A crank roller, 22 mm across and 7 mm wide, circles at 12.5 mm radius in a cryopump's drive, and this part turns that into a 25 mm vertical stroke of the displacers. From the crank's axis, it slides in 10.02 mm plastic bushings at 32 to 42 mm above and 64 to 74 mm below, passes a lip seal 76 to 80 mm below, and takes the displacers' 5 mm cross pin 113.5 mm below at mid-stroke; a fixed ring, 39.9 mm across, faces it 6 mm in front of the bushings' axis to stop it turning, the crank's disc runs 6.5 mm behind that axis, and the chamber is 64 mm wide, 32 mm high above the crank's axis and 33 mm below. It carries 300 N at 72 cycles a minute for 12,000 hours in dry helium, and 300 are made a year.

In 12,000 hours the rod slides 51.8 million x 0.05 m = 2,600 km without oil. So the yoke is 420 steel, machined in one piece with its rods, hardened and then ground.

The slot is 49 x 22.05 mm. Its 0.05 mm of play lets the roller turn on one flank without scrubbing the other, and 1 mm stays free at each end. The 7 mm walls above and below it, taken as 49 mm beams, see about 300 x 49/4 / (11.5 x 7²/6) = 39 MPa.

At 11.5 mm thick, the frame runs 0.25 mm from the ring and 0.75 mm from the disc. Its 61 x 36 mm outline keeps 1.5 mm from the chamber's sides and roof.

The upper rod ends 57 mm above the slot's centre, so it still fills its bushing at the bottom of the stroke. A cone on the lower end leads the seal on, and a 1.5 mm chamfer behind the slot leads the roller in. The edges of the 5.1 mm cross hole could cut the seal's lip on its way up, so a thin fitting sleeve covers the hole until the seal is past it.

CAD program (CadQuery, mm):

```python
"""Yoke."""

import cadquery as cq

LINK_HOLE = 5.1
YOKE_W, YOKE_H, YOKE_T, YOKE_ROUND, YOKE_SLOT, SLOT_LEAD = 61, 36, 11.5, 12, (49, 22.05), 1.5
ROD_D, ROD_UP, ROD_DOWN, ROD_PIN, ROD_ROOT = 9.95, 57, 120, 113.5, 0.7

rod = (
    cq.Workplane("XZ")
    .polyline([
        (0, -ROD_DOWN),
        (ROD_D / 2 - 0.5, -ROD_DOWN),  # a cone leads the seal on
        (ROD_D / 2, 2 - ROD_DOWN),
        (ROD_D / 2, ROD_UP),
        (0, ROD_UP),
    ])
    .close()
    .revolve(360, (0, 0, 0), (0, 1, 0))
)

openings = (
    cq.Workplane("XZ")
    .slot2D(*YOKE_SLOT)
    .moveTo(0, -ROD_PIN)
    .circle(LINK_HOLE / 2)
    .extrude(YOKE_T, both=True)
)

yoke = (
    cq.Workplane("XY")
    .box(YOKE_W, YOKE_T, YOKE_H)
    .edges("|Y")
    .fillet(YOKE_ROUND)
    .union(rod)
    .edges(cq.selectors.BoxSelector((-1, -1, -YOKE_H / 2 - 1), (1, 1, YOKE_H / 2 + 1)))
    .fillet(ROD_ROOT)
    .cut(openings)
)

slot_rim = cq.selectors.BoxSelector(
    (-YOKE_SLOT[0] / 2 - 1, 0, -YOKE_SLOT[1] / 2 - 1),
    (YOKE_SLOT[0] / 2 + 1, YOKE_T, YOKE_SLOT[1] / 2 + 1),
)
yoke = yoke.faces(">Y").edges(slot_rim).chamfer(SLOT_LEAD)  # leads the crank's bearing in

result = yoke
```
